Outer skin for one half of a low robot base; the other half is the same, turned half round. 400 a year, and little money for tools. Datum: ground under the middle of the axle; the end lies at -y.

- Frame plates back the flanks: outer faces at x ±291 at 20 mm height, leaning in 1 degree.
- Skirt 20 mm above ground, but clear of a bumper ahead of y -261: top 38 mm, its ends 40.
- Deck, top at 182 mm, to lie flush in it; deck corners at (139, -416), (198, -396), (272.5, -322) and mirrored.
- 150 mm wheels, axle 75 mm up; outer faces at x ±284.5, behind the skin, where they move up to 9 mm up and down.
- Laser scanner at (199, -367), turned 45 degrees, 107 mm wide, rising through the top.
- End panel 220 mm wide, up to 112 mm; camera above it at 135.5.
- Stop button in a 41 mm cup at y -251, 92 mm up, left flank.
- A light at each corner.

A large, thin, open shape in hundreds a year with a small tool budget points to vacuum forming. One male tool forms the ABS, and a router then cuts the openings. The drawn 3 mm is the wall after forming. Top, walls and the waste at the open back come to 0.58 m² over a plan of 0.27 m², so the sheet thins 2.2 times: 6 mm sheet leaves 2.8 mm on average, while 3 mm sheet would leave 1.4, less than the 2.2 mm depth of the screws' countersinks. The sheet is blown into a bubble first, so that it stretches evenly, and the wall at the screws has to be measured on the first formings. Because both halves are alike, that tool serves the whole robot.

Forming asks for draft and soft edges. The flanks lean by 1 degree, which lays the sheet flat on the frame plates. That is little draft for a male tool, onto which the sheet shrinks, so it has to come off while still warm, with air blown in under it. The top edge has a 6 mm radius, the shoulder's creases 4.5 mm, and the upright corners 50 to 60 mm, so the sheet doesn't thin sharply. 

On each flank the router opens half a wheel arch of 76 mm radius; the deck's seat gets a 0.5 mm gap. The hem rises to 39 mm over the bumper and to 41.5 over its ends.

Eight countersunk M4 screws hold it, three on each flank and two on the end. The halves meet with a 1 mm seam.

The part in CadQuery (millimetres):

```python
"""Shell."""

import math
import cadquery as cq

LENGTH, WIDTH, DECK_Z, CLEARANCE = 958.2, 588, 182, 20
END = 473  # end wall at the skirt
FACET_X, FACET_ANGLE = 146, 20  # the end wall turns here into its first facet
CORNER = 663.5  # x - y on the left 45 degree facet, at the skirt
BLENDS = (60, 60, 50)  # radii between end wall, facets and side
SHOULDER_Z, TOP_R, WALL, SEAM = 150, 6, 3, 0.5
DRAFT, CREASE_R = 1, 4.5  # lean of the formed walls and radius on the shoulder's creases
ARCH_R, ARCH_FOOT_R, ARCH_EDGE_R = 76, 10, 2
HEM_Z, NOTCH_Z, NOTCH_Y = 39, 41.5, (256, 288)  # the skirt clears the bumper and its end block
SCREWS_A = [(-94, 141.5), (-90, 29.5), (-190, 29.5)]  # on the flank with the stop button
SCREWS_B = [(94, 141.5), (94, 41.5), (232, 41.5)]  # on the other flank
SCREWS_END = [(-116.5, 52), (116.5, 52)]
SIDE_STOP = (-251, 92)
SIDE_STOP_HOLE = 41
BAY_W, BAY_TOP, BAY_R = 220, 112, 8  # opening for an end insert
EYE_W, EYE_H, EYE_Z = 88, 23, 135.5  # camera window
LIGHT_DEPTH = 14
LIGHT = [(410, 120), (343, 120, 3), (343, 149), (326, 166.5), (273, 166.5, 8), (273, 195), (410, 195)]
CUT_R = 3  # inside corners that the router leaves
DECK_GAP = 0.5
DECK_CORNERS = [(139, 416, 20), (198, 396, 20), (272.5, 322, 4)]
SCANNER_AT = (199, -367.125)
SCANNER_W = 101
SCANNER_PLUG = (78, 17)
SCANNER_LUGS = 107
POCKET_GAP, POCKET_TURN = 1.5, 45  # from here the pocket's outer wall runs parallel to the flank
WHEEL_D = 150
AXLE_Z = WHEEL_D / 2
CLEAR = {3: 3.4, 4: 4.5, 5: 5.5, 6: 6.6, 8: 9}
SINK = 2.24  # ISO 10642 head, in diameters
LEAN = math.tan(math.radians(DRAFT))
SIDE = cq.Plane((WIDTH / 2 + CLEARANCE * LEAN, 0, 0), xDir=(0, 1, 0), normal=(1, 0, LEAN))
OTHER_SIDE = cq.Plane((-WIDTH / 2 - CLEARANCE * LEAN, 0, 0), xDir=(0, -1, 0), normal=(-1, 0, LEAN))
FRONT = cq.Plane((0, -END - CLEARANCE * LEAN, 0), xDir=(1, 0, 0), normal=(0, -1, LEAN))


def outline(sketch, corners):
    """A polygon on a workplane; a third number rounds that corner."""
    if sum(a[0] * b[1] - b[0] * a[1] for a, b in zip(corners, corners[1:] + corners[:1])) < 0:
        corners = corners[::-1]
    points, ends = [cq.Vector(*c[:2]) for c in corners], []
    for before, here, after, corner in zip(points[-1:] + points[:-1], points, points[1:] + points[:1], corners):
        u, v, radius = (before - here).normalized(), (after - here).normalized(), sum(corner[2:])
        leg = radius / math.tan(u.getAngle(v) / 2)
        ends.append((here + u * leg, here + v * leg))
    sketch = sketch.moveTo(ends[0][1].x, ends[0][1].y)
    for (start, stop), corner in zip(ends[1:] + ends[:1], corners[1:] + corners[:1]):
        sketch = sketch.lineTo(start.x, start.y)
        if corner[2:]:
            sketch = sketch.tangentArcPoint((stop.x, stop.y), relative=False)
    return sketch.close()


def flipped(corners):
    return [(-c[0], *c[1:]) for c in reversed(corners)]


def both_sides(half):
    return half + flipped(half)


def all_round(quarter):
    """The whole outline from the quarter that runs from the y axis to the x axis."""
    return both_sides(quarter + [(c[0], -c[1], *c[2:]) for c in reversed(quarter)])


def sunk(body, plane, points, m, depth):
    """Clearance holes with the countersink of an ISO 10642 head."""
    return body.copyWorkplane(cq.Workplane(plane)).pushPoints(points).cskHole(CLEAR[m], SINK * m, 90, depth)


def level(z):
    return cq.Workplane("XY", origin=(0, 0, z))


def plan_corners(inset, side):
    """The front left corners of the body's plan, so far inside the skirt, for a side wall at that x."""
    end, diagonal = END - inset, CORNER - inset * math.sqrt(2)
    first = FACET_X - inset * math.tan(math.radians(FACET_ANGLE / 2))
    second = first + (diagonal - first - end) / (1 - math.tan(math.radians(FACET_ANGLE)))
    return [(first, -end, BLENDS[0] - inset), (second, second - diagonal, BLENDS[1] - inset), (side, side - diagonal, BLENDS[2] - inset)]


def plan(z, inset, side, back):
    return outline(level(z), both_sides(plan_corners(inset, side) + [(side, back)]))


def skin(inset=0, low=CLEARANCE, back=30):
    """The front half of the body as one solid, so far under its outer face."""
    spread = inset - (CLEARANCE - low) * LEAN
    below = SHOULDER_Z - 10
    start = (inset * math.sqrt(2) + (SHOULDER_Z - CLEARANCE) * LEAN - 10, WIDTH / 2 + 90, back + 70)
    shoulder = plan(below, *start).extrude(48, taper=45).union(plan(0, *start).extrude(below))
    body = (
        plan(low, spread, WIDTH / 2 - spread, back)
        .extrude(DECK_Z - inset - low, taper=DRAFT)
        .faces(">Z")
        .edges("not >Y")
        .fillet(TOP_R - inset)
        .intersect(shoulder)
    )
    slope = [face for face in body.faces().vals() if 0.6 < face.normalAt().z < 0.8 and face.Center().y < -END / 2]
    creases = [
        edge
        for edge in body.edges().vals()
        if sum(any(edge.isSame(other) for other in face.Edges()) for face in slope) == 1
    ]
    return body.newObject(creases).fillet(CREASE_R - inset)


def formed():
    behind = cq.Workplane("XY").box(2 * WIDTH, WIDTH, 2 * WIDTH, centered=(True, False, True)).translate((0, -SEAM, 0))
    return skin().cut(skin(WALL, CLEARANCE - 5, 40)).cut(behind)


def scanner_pocket(z):
    side, back, plug = SCANNER_LUGS / 2 + POCKET_GAP, SCANNER_W / 2 + 2, SCANNER_PLUG[0] / 2 + 2
    place = cq.Plane((*SCANNER_AT, z), xDir=(1, 1, 0), normal=(0, 0, 1))
    return outline(
        cq.Workplane(place),
        [(0, -POCKET_TURN - side), (side, -POCKET_TURN, CUT_R),
         *both_sides([(side, back, CUT_R), (plug, back, 1), (plug, back + SCANNER_PLUG[1], 2)]), (-side, -POCKET_TURN - side)],
    )


def arch_outline(sketch):
    reach, drop = ARCH_R + ARCH_FOOT_R, AXLE_Z - CLEARANCE - ARCH_FOOT_R
    foot = math.sqrt(reach**2 - drop**2)
    x, y = foot * ARCH_R / reach, AXLE_Z - drop * ARCH_R / reach  # the foot's radius meets the arch here
    return (
        sketch.moveTo(ARCH_R + 10, CLEARANCE)
        .lineTo(foot, CLEARANCE)
        .tangentArcPoint((x, y), relative=False)
        .threePointArc((0, AXLE_Z + ARCH_R), (-x, y))
        .tangentArcPoint((-foot, CLEARANCE), relative=False)
        .lineTo(-ARCH_R - 10, CLEARANCE)
        .lineTo(-ARCH_R - 10, CLEARANCE - 10)
        .lineTo(ARCH_R + 10, CLEARANCE - 10)
        .close()
    )


def on_arch(edge, flank):
    """Whether an edge runs round the wheel arch on the flank's outer face."""
    at = flank.toLocalCoords(edge.Center())
    return abs(at.z) < 0.01 and abs(at.x) < ARCH_R and CLEARANCE + 1 < at.y < AXLE_Z + ARCH_R


def bay_corners(grow=0, low=CLEARANCE):
    return both_sides([(BAY_W / 2 + grow, low), (BAY_W / 2 + grow, BAY_TOP + grow, BAY_R + grow)])


shell = formed()
shell = shell.cut(outline(level(DECK_Z + 1), all_round(DECK_CORNERS)).offset2D(DECK_GAP).extrude(-WALL - 2))
shell = shell.cut(scanner_pocket(SHOULDER_Z - 1).extrude(DECK_Z))
for top, start, stop in ((HEM_Z, NOTCH_Y[0], LENGTH), (NOTCH_Z, *NOTCH_Y)):
    shell = shell.cut(
        cq.Workplane("XY").box(2 * WIDTH, stop - start, top, centered=(True, False, False)).translate((0, -stop, 0))
    )
for flank, hand, screws in ((SIDE, -1, SCREWS_A), (OTHER_SIDE, 1, SCREWS_B)):
    light = outline(cq.Workplane(flank).workplane(offset=-LIGHT_DEPTH), LIGHT if hand > 0 else flipped(LIGHT))
    shell = shell.cut(light.extrude(2 * LIGHT_DEPTH))
    shell = shell.cut(arch_outline(cq.Workplane(flank).workplane(offset=-2 * WALL)).extrude(4 * WALL))
    shell = shell.newObject([edge for edge in shell.edges().vals() if on_arch(edge, flank)]).fillet(ARCH_EDGE_R)
    shell = sunk(shell, flank, screws, 4, 2 * WALL)
shell = shell.copyWorkplane(cq.Workplane(SIDE)).pushPoints([SIDE_STOP]).hole(SIDE_STOP_HOLE, 2 * WALL)
shell = shell.cut(
    outline(cq.Workplane(FRONT).workplane(offset=-WALL - 0.5), bay_corners(SEAM))
    .pushPoints([(0, EYE_Z)])
    .slot2D(EYE_W, EYE_H)
    .extrude(2 * WALL + 1)
)
shell = sunk(shell, FRONT, SCREWS_END, 4, 2 * WALL)

result = shell
```
